- Job: a horizontal beam that ties two corner posts of a machine cabinet together, front to back. Two sit at the top and two at the bottom.
- Posts: 80 mm square, with facing sides 480 mm apart. Their T-slots are 8 mm wide, on lines 20 mm from each edge.
- Joint: a bought corner bracket, 35 mm wide, at each end, on the beam's inner face. Its M6 screw sits 20 mm from the beam's end, on the beam's centre line.
- Side panel: M6 screws enter the face toward the opening, 150 mm either side of mid-length and 20 mm in from the outside.
- The deck rests on the upper beams. Allow 600 N at mid-span.
- Dry indoor hall.
- 400 a year.

Each beam needs M6 fixings on two faces, all on a line 20 mm from an edge. A 40 × 40 mm slotted profile has a slot on exactly that line on every face, so nothing needs drilling, and the bracket and panel can be nudged before tightening. It also takes the same slot nuts as the posts.

I saw it to 480 mm, square at both ends, so that it butts on the posts and sets their distance. Then it is anodised.

Strength is no issue. 600 N at mid-span gives 600 × 480/4 = 72 N m. The section's four 10 mm corners alone have a modulus of about 3,300 mm³, so the stress stays near 22 MPa. The material is 6063-T6, the usual alloy for extruded profile.

The model, in build123d:

```python
"""Short rail."""

import math
from functools import cache
from build123d import *

CUT = Mode.SUBTRACT


def polar(radius, degrees, z=0):
    return Vector(radius * math.cos(math.radians(degrees)), radius * math.sin(math.radians(degrees)), z)


PROFILE, SLOT, LIP, SLOT_DEEP = 40, 8.2, 4.5, 12.2  # 40 series profile, slot 8
POST = 80
CAB_D = 640
BAY_D = CAB_D - 2 * POST


def face(points):
    return Face(Wire.make_polygon([Vector(p) for p in points]))


def t_slot(x, y, degrees):
    """The section of a slot 8 whose mouth lies at x, y and looks along y turned by degrees."""
    half = [(SLOT / 2, 1), (SLOT / 2, -LIP), (10, -LIP), (10, 5 - SLOT_DEEP), (5, -SLOT_DEEP)]
    return Pos(x, y) * Rot(0, 0, degrees) * face([(-u, v) for u, v in half] + half[::-1])


@cache
def profile_bar(length):
    with BuildPart() as bar:
        with BuildSketch():
            RectangleRounded(PROFILE, PROFILE, 2)
            for a in range(0, 360, 90):
                add(t_slot(*list(polar(PROFILE / 2, a + 90))[:2], a), mode=CUT)
            with GridLocations(30, 30, 2, 2):
                RectangleRounded(5.5, 5.5, 1, mode=CUT)
            Circle(3.4, mode=CUT)
        extrude(amount=length)
    return bar.part


result = profile_bar(BAY_D)
```
